- Joins the moving end of a bellows to the stem of a high-vacuum valve, leak-tight.
- Datum: the stem's shoulder, 22 mm across, on which the part sits. Above it the stem is 13.95 mm in diameter.
- The bellows' end face is 3 mm above the shoulder. The bellows is 42 mm outside with a 23 mm bore, made of 0.15 mm foil and edge welded at its outside diameter. Its ripples inside 36 mm need 0.5 mm of free height.
- The part travels 38.9 mm with the stem inside a tube of 44 mm bore. At the inner end of travel the nearest fixed face is 2 mm below the shoulder.
- Air in the bellows pushes on it with 0.1 MPa × 830 mm² = 83 N.
- Vacuum on the shoulder's side, 150 °C bake, 20,000 cycles.
- We need 400 a year.

With only 83 N of air load on it, strength hardly matters here; the welds set the shape. The disc is turned from a blank of 4 mm 304 plate, which welds to the stainless stem and bellows. In a slice of bar the inclusions run from face to face, and the 0.3 mm lip could leak along them; in plate they lie flat.

- **Separate from the stem.** The stem can then be turned from 22 mm bar instead of 42 mm bar.
- **Lip.** The rim next to the bellows is 42 mm across and 0.3 mm thick, so it melts together with the 0.15 mm foil. A full 3 mm edge would carry the heat away from the joint.
- **Neck.** Below the lip the disc is 38 mm in diameter. That leaves a 2 mm step for a chill ring behind the weld.
- **Recess.** 36 mm across and 0.5 mm deep, it keeps the ripples off the disc.
- **Bore.** 14 mm on a 13.95 mm stem centres the disc closely. The weld runs round the edge of the 22 mm shoulder, on the vacuum side; at the bore's upper end it would leave the crevice under the disc open to the vacuum.
- **Clearance.** The 42 mm rim runs 1 mm clear of the tube all round.

The part in build123d (millimetres):

```python
"""Stem disc."""

from build123d import *

BELLOWS_D = 42
WELD_LIP, WELD_NECK, NEST_D, NEST_DEEP = 0.3, 38, 36, 0.5
DISC_T = 3
STEM_D = 14
UP = (Align.CENTER, Align.CENTER, Align.MIN)
CUT = Mode.SUBTRACT


def rod(d, start, end, mode=Mode.ADD):
    with Locations((0, 0, min(start, end))):
        Cylinder(d / 2, abs(end - start), align=UP, mode=mode)


def weld_lip(face, way, neck):
    """A thin lip that is edge welded to the bellows' last diaphragm, with room for chill rings behind it and for the ripples within."""
    rod(WELD_NECK, face, face + way * neck)
    rod(BELLOWS_D, face, face + way * WELD_LIP)
    rod(NEST_D, face, face + way * NEST_DEEP, CUT)


with BuildPart() as disc:
    weld_lip(DISC_T, -1, DISC_T)
    Hole(STEM_D / 2)

result = disc.part
```
